- Carries the pivots of a forked lever that sets the tail-rotor pitch of an unmanned helicopter.
- Datum: where the tail shaft's axis crosses the boom's; x forward, y left, z up.
- Mounting: flat side of the tail case at y = -21, with two M3 threads, 9 mm deep, at x = 49, z = ±17.
- Pivot axis: vertical, at x = 40, y = -28. The lever's two arms turn on 4 mm shoulder screws with M3 threads, against faces at z = ±21.
- A web joining the arms sweeps an arc behind the pivot; keep within 10 mm of the pivot on that side.
- Load: with the servo stalled, up to 190 N along x and 170 N along y, reversing.
- Outdoors, vibrating; 150 a year.

Both pivots must lie on one line and 42 mm apart, so a single solid block is simplest. I saw it from 6061 flat bar, 18 x 12 mm, and face the ends to 42 mm. Those faces are the arms' running faces; the bar's other sides need no milling.

Each end has an M3 thread, 7 mm deep, for a pivot screw. Two 3.4 mm holes through the 12 mm thickness take the screws into the case.

The pivot lies 9 mm to one side of these screws, so a pull away from the case pries the block about its front edge, 5 mm beyond them. The load along x acts 7 mm off the case and can add to this. Together they put (170 x 14 + 190 x 7)/5 = 740 N on two M3 screws, which is modest. The rear corners lie at most 8.1 mm from the pivot, clear of the web. The block is anodised.

CAD program (CadQuery, mm):

```python
"""Crank bracket. Its origin lies where the tail shaft's axis crosses the boom's."""

import cadquery as cq

SIDES = (1, -1)
PITCH = {3: 0.5, 4: 0.7, 5: 0.8, 6: 1.0}  # ISO 261, coarse
CLEAR = {3: 3.4, 4: 4.5, 6: 6.6}  # ISO 273, medium


def tapped(body, plane, size, length):
    return (
        body.copyWorkplane(cq.Workplane(plane))
        .pushPoints([(0, 0)])
        .cboreHole(size - PITCH[size], size, length, length + 3 * PITCH[size])
    )


CASE_HALF = 21
CASE_SCREWS, CASE_SCREW_Z = (31, 49), -17
BRACKET_SCREWS = [(CASE_SCREWS[1], s * CASE_SCREW_Z) for s in SIDES]
CRANK_PIVOT = (40, -28)
BRACKET_X = (36, 54)
BRACKET_T = 12

bracket = (
    cq.Workplane("XY", origin=(BRACKET_X[0], -CASE_HALF - BRACKET_T, -CASE_HALF))
    .box(BRACKET_X[1] - BRACKET_X[0], BRACKET_T, 2 * CASE_HALF, centered=False)
    .copyWorkplane(cq.Workplane("XZ", origin=(0, -CASE_HALF - BRACKET_T, 0)))
    .pushPoints(BRACKET_SCREWS)
    .hole(CLEAR[3])
)
for s in SIDES:
    bracket = tapped(bracket, cq.Plane((*CRANK_PIVOT, s * CASE_HALF), (1, 0, 0), (0, 0, s)), 3, 7)

result = bracket
```
